Design the rocker that joins a robot's drive wheel to its front caster, one on each side of the robot. From the wheel's axle (x rearward, z up), the pivot lies at x -70, z 0, in a bracket 26 mm wide with a 20.2 mm slot whose roof is 31 mm above the pivot. Two flanged bushes, 14 mm outside with 1 mm flanges, go into the arm. The gearbox passes through at the axle: it is 58 mm round there, but its 60 mm square inner end must go through when it is fitted. Its 108 mm cup is screwed on outside with M5 screws at x ±40, z ±28. The caster's carrier, 23 mm high, bears on the inner face at x -170 between z 15 and 38; two M6 screws hold it, 7.5 mm to each side of x -170, and two 5 mm dowels, 18 mm to each side, must set its place, all at z 26.5. The caster brings up to 220 N; it swivels 38 mm inboard of the arm's middle, and its wheel trails by 29 mm. The arm swings 4.9° each way, and its top meets 12 mm wide buffers 45 mm above the axle, 75 mm to each side of the pivot. 240 a year.

The bracket's slot sets the thickness: 18 mm plus two 1 mm flanges leaves 0.2 mm of play. A flat plate of 6061 aluminium does the rest, milled on both faces. It is the same about its middle plane, so one part serves left and right.

The plate is 76 mm high round the gearbox's 60.4 mm window. It narrows to 40 mm at the pivot, so that it can swing inside the bracket, with shoulders 2 mm clear of the bracket's sides. The nose is 23 mm high to match the caster's carrier. It is the weakest section: with the caster's wheel swung forward, 220 N at 74 mm gives 16 N m, or about 10 MPa. With the wheel swung inboard, 220 N at 67 mm twists the nose by 15 N m, or about 9 MPa of shear. Even both at once would stay under 20 MPa, and 6061-T6 yields at about 275 MPa. The top edge lies 38 mm above the axle, 7 mm below the buffers, which is what 4.9° uses up at the buffers' far edges, 81 mm from the pivot.

The pivot bore and the 5.03 mm dowel holes are reamed in one set-up, so the caster stands true to the pivot. Gearbox cup and carrier screw into threads in the plate.

CAD program (FreeCAD, mm):

```python
"""Swing arm. The rocker. One piece serves both sides: it is the same about its middle plane.

The origin is on the wheel's axle, in that middle plane. x points rearward and y up (the brief's z); z runs through the thickness.
"""

import FreeCAD as App
import Part
from FreeCAD import Vector
import math


def grid(dx, dy, x=0, y=0):
    """The corners of a dx by dy pattern about (x, y)."""
    return [(x + i * dx / 2, y + k * dy / 2) for i in (-1, 1) for k in (-1, 1)]


DOWEL_FREE = 5.03
CASTER_X = 170
CASTER_HEIGHT = 100
WHEEL_D = 170
AXLE_Z = WHEEL_D / 2
FLANGE = 60
ARM_THICK = 18
ARM_HALF = 38
ARM_WAIST = 20
ARM_BACK = 49
PIVOT_X = -70
PIVOT_D = 12
MOUNT_BOLTS = grid(80, 56)
CLEVIS_WIDTH = 26
CASTER_SEAT_THICK = AXLE_Z + ARM_HALF - CASTER_HEIGHT
CASTER_SEAT_BOLT_XS = (-7.5, 7.5)
CASTER_SEAT_DOWEL_XS = (-18, 18)


def level(points, z):
    return [(x, y, z) for x, y in points]


def outline(corners):
    """A face through corners (x, y, radius)."""
    points = [Vector(x, y, 0) for x, y, radius in corners]
    arcs = []
    for i, (x, y, radius) in enumerate(corners):
        corner = points[i]
        to_last = (points[i - 1] - corner).normalize()
        to_next = (points[(i + 1) % len(points)] - corner).normalize()
        inward = (to_last + to_next).normalize()
        half_angle = to_last.getAngle(to_next) / 2
        setback = radius / math.tan(half_angle)
        middle = corner + inward * (radius / math.sin(half_angle) - radius)
        arcs.append((corner + to_last * setback, middle, corner + to_next * setback))
    edges = []
    for i, (start, middle, end) in enumerate(arcs):
        edges.append(Part.Arc(start, middle, end).toShape())
        edges.append(Part.LineSegment(end, arcs[(i + 1) % len(arcs)][0]).toShape())
    return Part.Face(Part.Wire(edges))


def drill(shape, points, diameter, depth):
    """Holes down from points on a face that looks up."""
    for p in points:
        shape = shape.cut(Part.makeCylinder(diameter / 2, depth, Vector(*p), Vector(0, 0, -1)))
    return shape


def rounded_rectangle(length, height, radius, x=0, y=0):
    return outline([(x + i * length / 2, y + k * height / 2, radius) for i, k in ((-1, -1), (1, -1), (1, 1), (-1, 1))])


def extrude_both(face, amount):
    """Extrudes a face by amount to each side of the middle plane."""
    return face.translated(Vector(0, 0, -amount)).extrude(Vector(0, 0, 2 * amount))


half, nose, under, shoulder = ARM_THICK / 2, CASTER_SEAT_DOWEL_XS[0] - CASTER_X - 7, ARM_HALF - CASTER_SEAT_THICK, MOUNT_BOLTS[0][0] - 6
front, back = (PIVOT_X + k * (CLEVIS_WIDTH / 2 + 2) for k in (-1, 1))
corners = [(nose, ARM_HALF, 3), (nose, under, 3), (front - 40, under, 20), (front, -ARM_WAIST, 15), (back, -ARM_WAIST, 7), (shoulder, -ARM_HALF, 5), (ARM_BACK, -ARM_HALF, 6),
           (ARM_BACK, ARM_HALF, 6), (shoulder, ARM_HALF, 5), (back, ARM_WAIST, 7), (front, ARM_WAIST, 7), (front - 15, ARM_HALF, 10)]
part = extrude_both(outline(corners), half)
part = part.cut(extrude_both(rounded_rectangle(FLANGE + 0.4, FLANGE + 0.4, 7), 10))
part = drill(part, [(PIVOT_X, 0, half)], PIVOT_D + 2, ARM_THICK)
part = drill(part, level(MOUNT_BOLTS, half), 5, ARM_THICK)
for xs, diameter in ((CASTER_SEAT_BOLT_XS, 6), (CASTER_SEAT_DOWEL_XS, DOWEL_FREE)):
    part = drill(part, [(x - CASTER_X, under + CASTER_SEAT_THICK / 2, half) for x in xs], diameter, ARM_THICK)

result = part
Part.show(result)
```
